Nitrogen for an imprint press is regulated, let in and vented by five screw-in devices. This piece has to join them. Datum: middle of the face that lies on the press yoke; x outward, y along, z up, in mm.

- Yoke: M8 threads at y ±145, z 0.
- Flow: feed, regulator, fill valve, then one common line to press head, relief valve, pressure sensor and vent valve. The vent valve has its own outlet.
- Regulator and both valves: M14 × 1.5 port 14 deep, Ø12 chamber to 24, Ø8 nose bore to 35. Gas passes between nose and chamber. Bodies up to Ø38.
- Relief valve, sensor and all tube fittings: the same M14 port.
- The feed comes from below. The head's inlet lies at y 0, 141 below.
- 60 bar, clean dry gas; no particles may be shed.
- Room: 60 out, 400 long, 90 high.
- Ten a year.

One drilled block replaces a chain of fittings and their joints. I mill it from 316L bar, 40 × 340 × 60, brush the outside, and deburr and clean the bores for the clean gas.

All five devices stand upright on top, at y −110, −55, 0, 50 and 110. The closest large bodies are 55 apart, which leaves 17 between two of Ø38. Feed and head ports open downward at y −110 and 0, so the tube to the head needs no sideways offset.

Long Ø4 galleries are gun-drilled from the ends at two levels, 11 above and 11 below the middle. The upper one meets the valves' chambers, the lower one passes below their noses. One upper gallery joins regulator and fill valve. The lower one is the common line. A second upper one, from the other end, is the vent's outlet.

The two construction ends have M10 × 1 ports for plugs. The Ø9 mounting holes run between the levels, with 4.5 of metal to either gallery.

CAD program (OpenSCAD, mm):

```openscad
/*
Gas manifold. The origin is the middle of the face that lies on the yoke. Gas rises from the feed port below into the regulator's nose, passes the first upper gallery
to the fill valve, and leaves its nose for the lower gallery: head, relief valve, sensor and the vent valve's nose. The second upper gallery is the vent.
*/

$fn = 96;
eps = 0.01;

MANIFOLD = [40, 340, 60];
MANIFOLD_SCREWS = 290;
GALLERY_D = 4;
GALLERY_Z = 11;
CARTRIDGE_Y = [-110, -55, 110];  // regulator, fill valve, vent valve
GAUGE_Y = [0, 50];  // relief valve, sensor
GAS_PORT = 14;  // ISO 9974-1 M14 x 1.5, flat-faced, for studs with a captive seal ring
GAS_PORT_DEPTH = 14;
CAVITY = [[12, 24], [8, 35]];  // a cartridge's chamber and nose bore, with their depths
PORT = 10;
PORT_DEPTH = 11;
CLEAR_8 = 9;  // clearance hole for M8

w = MANIFOLD[0];
length = MANIFOLD[1];
h = MANIFOLD[2];
regulator = CARTRIDGE_Y[0];
fill = CARTRIDGE_Y[1];
vent = CARTRIDGE_Y[2];
top = h / 2;

function about(size, middle = 0) = [middle - size / 2, middle + size / 2];

// Stands children on the plane across an axis, so that their height fills span.
module across(axis, span) {
    if (axis == "x")
        translate([min(span), 0, 0]) rotate([90, 0, 90]) children();
    else if (axis == "y")
        translate([0, max(span), 0]) rotate([90, 0, 0]) children();
    else
        translate([0, 0, min(span)]) children();
}

module holes(axis, span, d, places) {
    across(axis, span)
        for (p = places)
            translate([p[0], p[1], 0])
                cylinder(h = max(span) - min(span), d = d);
}

// Deep holes from a face, each behind a tapped port.
module gallery(axis, face, end, d, places, port = PORT, depth = PORT_DEPTH) {
    inward = sign(end - face);
    start = face - inward * eps;
    holes(axis, [start, end], d, places);
    holes(axis, [start, face + inward * depth], port, places);
}

difference() {
    translate([0, -length / 2, -h / 2]) cube(MANIFOLD);

    gallery("z", top, -GALLERY_Z - 4, GALLERY_D + 1,
            [for (y = concat(CARTRIDGE_Y, GAUGE_Y)) [w / 2, y]], GAS_PORT, GAS_PORT_DEPTH);
    gallery("z", -top, 0, GALLERY_D + 1,
            [for (y = [regulator, GAUGE_Y[0]]) [w / 2, y]], GAS_PORT, GAS_PORT_DEPTH);
    for (c = CAVITY)
        holes("z", [top - c[1], top + eps], c[0], [for (y = CARTRIDGE_Y) [w / 2, y]]);
    gallery("y", -length / 2, fill, GALLERY_D, [[w / 2, GALLERY_Z]]);
    gallery("y", length / 2, fill, GALLERY_D, [[w / 2, -GALLERY_Z]]);
    gallery("y", length / 2, vent, GALLERY_D, [[w / 2, GALLERY_Z]], GAS_PORT, GAS_PORT_DEPTH);
    holes("x", [-eps, w + eps], CLEAR_8, [for (y = about(MANIFOLD_SCREWS)) [y, 0]]);
}
```
